You're asked for the large gear of a drone's right-angle rotor drive. Heights are from the motor's axis, in mm.

It is driven from below its teeth by an 8-tooth nylon pinion of module 0.3. The pinion is 3.12 across with a root of 1.7, its axis at z 0, and its end is 2.3 from your gear's axis. The ratio is 2.625. The gear is pressed on an upright steel shaft that has a knurl of 1.6 between z -2.1 and 2.05, and above that a collar 2.3 across and 0.45 thick.

The bush below ends at z -2.55, and your piece takes the push on it when someone fits a propeller. Room: z ±2.65, and 5.6 to the motor's side.

A stall puts 4 mN m on the pinion. It runs at up to 16,000 rpm without grease. 400,000 a year, please.

Eight teeth times 2.625 makes 21. I mould the wheel in acetal, which slides well on nylon and on bronze without grease.

The teeth point down from a 0.8 mm web, between radii of 3.1 and 4.0 mm. Their floor is at z 1.67, which gives the pinion's tips 0.11 mm. Their roots get thicker outward, as their spacing does.

At a stall the wheel carries 4 x 2.625 = 10.5 mN m, or 3.4 N at the innermost radius. With the thinnest root, 0.61 mm, taken over the whole 0.9 mm face, bending is about 41 MPa, which acetal stands.

The hub is 3.2 mm across and clears the pinion's end by nearly 0.7 mm. It ends 0.04 mm above the lower bush, so a push from above lands there before the teeth bottom. The bore is 1.57 mm for a press on the knurl, and a pocket in the web takes the shaft's collar and sets the depth.

The model, in build123d:

```python
"""Crown wheel."""

import math
from functools import cache
from build123d import *

DRAFT = 0.6
LEAD_IN = 0.3
WHEEL_Z = 21
WHEEL_TEETH = [(3.1, 1.0, 0.19, 0.61), (3.5, 1.05, 0.15, 0.93), (4.0, 1.15, 0.16, 1.1)]  # radius, height of the tip, thickness at the tip and at the root
TOOTH_ROOT, WEB, WHEEL_D, WHEEL_HUB_D = 1.67, 0.8, 8.2, 3.2
PLAY_ABOVE, PLAY_BELOW = 0.05, 0.04  # the shaft's collar bears the lift on the upper bush, the wheel's hub a push on the lower one
CHEEK_OUT = 3.75
BUSH_L = 1.2
SEAT_D = 1.6
SHOULDER_D, SHOULDER_T = 2.3, 0.45  # the shaft's collar, which also stops its press into the wheel
WHEEL_PRESS = 0.03
SHOULDER_TOP = CHEEK_OUT - BUSH_L - PLAY_ABOVE
WHEEL_BOTTOM = PLAY_BELOW - CHEEK_OUT + BUSH_L


def tan(degrees):
    return math.tan(math.radians(degrees))


def pin(d, z0, z1, at=(0, 0), draft=DRAFT):
    """A round boss or hole from its root at z0 to its end at z1, where it is d across."""
    way = Plane((*at, z0), z_dir=(0, 0, z1 - z0))
    return Solid.make_cone(d / 2 + abs(z1 - z0) * tan(draft), d / 2, abs(z1 - z0), way) if draft else Solid.make_cylinder(d / 2, abs(z1 - z0), way)


def lead_in(d, z, way, at=(0, 0), depth=LEAD_IN):
    """The chamfer at the mouth of a bore that runs from z upward (1) or downward (-1)."""
    return Solid.make_cone(d / 2 + depth, d / 2, depth, Plane((*at, z), z_dir=(0, 0, way)))


@cache
def make_crown_wheel():
    sections = [[(r, -tip / 2, z), (r, tip / 2, z), (r, root / 2, TOOTH_ROOT), (r, -root / 2, TOOTH_ROOT)] for r, z, tip, root in WHEEL_TEETH]
    tooth = Solid.make_loft([Wire.make_polygon(section) for section in sections], ruled=True)
    bore, seat = SEAT_D - WHEEL_PRESS, SHOULDER_TOP - SHOULDER_T
    with BuildPart() as wheel:
        add(pin(WHEEL_D, TOOTH_ROOT, TOOTH_ROOT + WEB))
        add(pin(WHEEL_HUB_D, TOOTH_ROOT + 0.1, WHEEL_BOTTOM))
        with PolarLocations(0, WHEEL_Z):
            add(tooth)
        add([pin(bore, -3, 3, draft=0), pin(SHOULDER_D + 0.1, 3, seat), lead_in(bore, seat, -1, depth=0.15)], mode=Mode.SUBTRACT)
    return wheel.part


result = make_crown_wheel()
```
